Inside a gripper body, this piece rises 8.4 mm in a 20 mm bore and lifts two levers with 62 N each, 1,500 a year, greased, in dry rooms. From the centre of its lower rim, the levers' forks, 3 mm wide, stand at x -4.3, y 7.6 to 10 and at x 4.3, y -7.6 to -10, both at z 8, with their arms passing along y ±7.6; a fixed 3 mm pin at (9.5, -4.4) stops rotation. It is driven through a spring, 12.6 mm across, between z 3 and 13, on a nut whose 12.7 mm flange lies from z 1.6 to 3, with two lugs 4.8 mm wide and 14.6 mm across along y that must not turn and may rise 1.9 mm; a snap ring of 13.6 x 0.8 mm holds the nut from below, and a 6 mm screw passes through the middle.

Spring and nut have to sit inside the piece that the levers hang on, so it becomes a cup, open below. Its guide, trunnions and grooves all take sliding contact. I mill it from stainless 420, harden it to 50 HRC and grind the lands and trunnions.

Two flats 15 mm apart let the lever arms pass at 0.1 mm. They leave 1 mm of wall beside the 13 mm cup at the thinnest, and 2.65 mm on the centre lines of the trunnions. That is less than one diameter of hold for a pressed 3 mm pin, too little, so the trunnions are milled in one with the cup. At 2.97 mm across each bears 62 × 1.3 / 2.57 = 31 MPa.

The round sides are 19.97 mm, which gives 0.03 mm of play in the bore, and a waist parts them into two lands. A groove of 3.15 mm runs along the fixed pin. Slots 5 mm wide and 4.9 mm high keep the nut from turning and stop its lugs after 1.9 mm. The roof is 0.9 mm thick, with a 7 mm hole for the screw.

CAD program (build123d, mm):

```python
"""Slider. A cup for spring and nut, open below: round where it is guided, flat where a lever takes its trunnion. Origin in the middle of its rim."""

import math
from build123d import *

TRAVEL = 7  # of each finger
EDGE = 0.3  # broken edges
FIT = 0.03  # play of the ground and bored faces between nut and fingers
RACE_Z = 30.7
DOWEL_D = 3
PIVOT_X, PIVOT_Z = 16, 48
NUT_TRAVEL = 8.4  # a fifth more than a finger's, which leaves the motor a reserve
RESERVE = 0.5  # of the slider, from the open end to the buffer; play and tolerances come off it, not off the stroke
OUTPUT_ARM = PIVOT_Z - RACE_Z
SWING = math.degrees(math.asin(TRAVEL / 2 / OUTPUT_ARM))
INPUT_ARM = NUT_TRAVEL / 2 / math.tan(math.radians(SWING))
HUB_FRONT = 10
TRUNNION_D = 3
TRUNNION_X, TRUNNION_Z = INPUT_ARM - PIVOT_X, PIVOT_Z - NUT_TRAVEL / 2
SUMP_Z, SUMP_D = 34.3, 21  # in the rail, under the slider
BUFFER = (13, SUMP_D - 0.4, 1)  # bore, outside, thickness
GUIDE_D, SLIDER_W, SLIDER_CORNER = 20, 15, 0.5
WAIST = (19.5, 3.6)  # between the two ground lands, level with the trunnions: diameter, height
CUP_D, SLIDER_ROOF, SLIDER_BORE = 13, 0.9, 7
SNAP_LAND, SNAP_RING, SNAP_GROOVE = 0.8, (11, 13.6, 0.8), 0.9  # bore, outside, thickness
KEY_R = 10.5
KEY_ANGLE = -25
KEY_PLAY = 0.15
KEY = (KEY_R * math.cos(math.radians(KEY_ANGLE)), KEY_R * math.sin(math.radians(KEY_ANGLE)))
NUT_FLANGE = (12.7, 1.4)
LUG_SLOT = 5
SPRING_L = 10
OVERTRAVEL = 1.9
SLIDER_Z = SUMP_Z + BUFFER[2] + RESERVE
NUT_Z = SLIDER_Z + SNAP_LAND + SNAP_RING[2]
SPRING_Z = NUT_Z + NUT_FLANGE[1]
SLIDER_H = SPRING_Z + SPRING_L + SLIDER_ROOF - SLIDER_Z
UP = (Align.CENTER, Align.CENTER, Align.MIN)
SIDES = (1, -1)


def on_face(points, normal):
    return Locations(*[Plane(p, z_dir=normal) for p in points])


with BuildPart() as slider:
    Cylinder((GUIDE_D - FIT) / 2, SLIDER_H, align=UP)
    chamfer(slider.edges().filter_by(GeomType.CIRCLE), SLIDER_CORNER)
    Box(2 * GUIDE_D, SLIDER_W, SLIDER_H, align=UP, mode=Mode.INTERSECT)
    with BuildSketch(Plane.XY.offset(TRUNNION_Z - SLIDER_Z)):
        Circle(GUIDE_D)
        Circle(WAIST[0] / 2, mode=Mode.SUBTRACT)
    extrude(amount=WAIST[1] / 2, both=True, mode=Mode.SUBTRACT)
    with on_face([(0, 0, 0)], (0, 0, -1)):
        CounterSinkHole(CUP_D / 2, CUP_D / 2 + EDGE, SLIDER_H - SLIDER_ROOF, 90)
    with Locations((0, 0, SLIDER_H)):
        CounterSinkHole(SLIDER_BORE / 2, SLIDER_BORE / 2 + EDGE, SLIDER_H, 90)
    with Locations((0, 0, SNAP_LAND)):
        Cylinder(SNAP_RING[1] / 2, SNAP_GROOVE, align=UP, mode=Mode.SUBTRACT)
    Box(LUG_SLOT, GUIDE_D, SPRING_Z + OVERTRAVEL - SLIDER_Z, align=UP, mode=Mode.SUBTRACT)
    with Locations(KEY):
        Hole((DOWEL_D + KEY_PLAY) / 2, SLIDER_H)
    for s in SIDES:
        with on_face([(-s * TRUNNION_X, s * SLIDER_W / 2, TRUNNION_Z - SLIDER_Z)], (0, s, 0)):
            Cylinder((TRUNNION_D - FIT) / 2, HUB_FRONT - SLIDER_W / 2, align=UP)
    for end in (0, -1):
        chamfer(slider.edges().group_by(Axis.Y)[end], EDGE)

result = slider.part
```
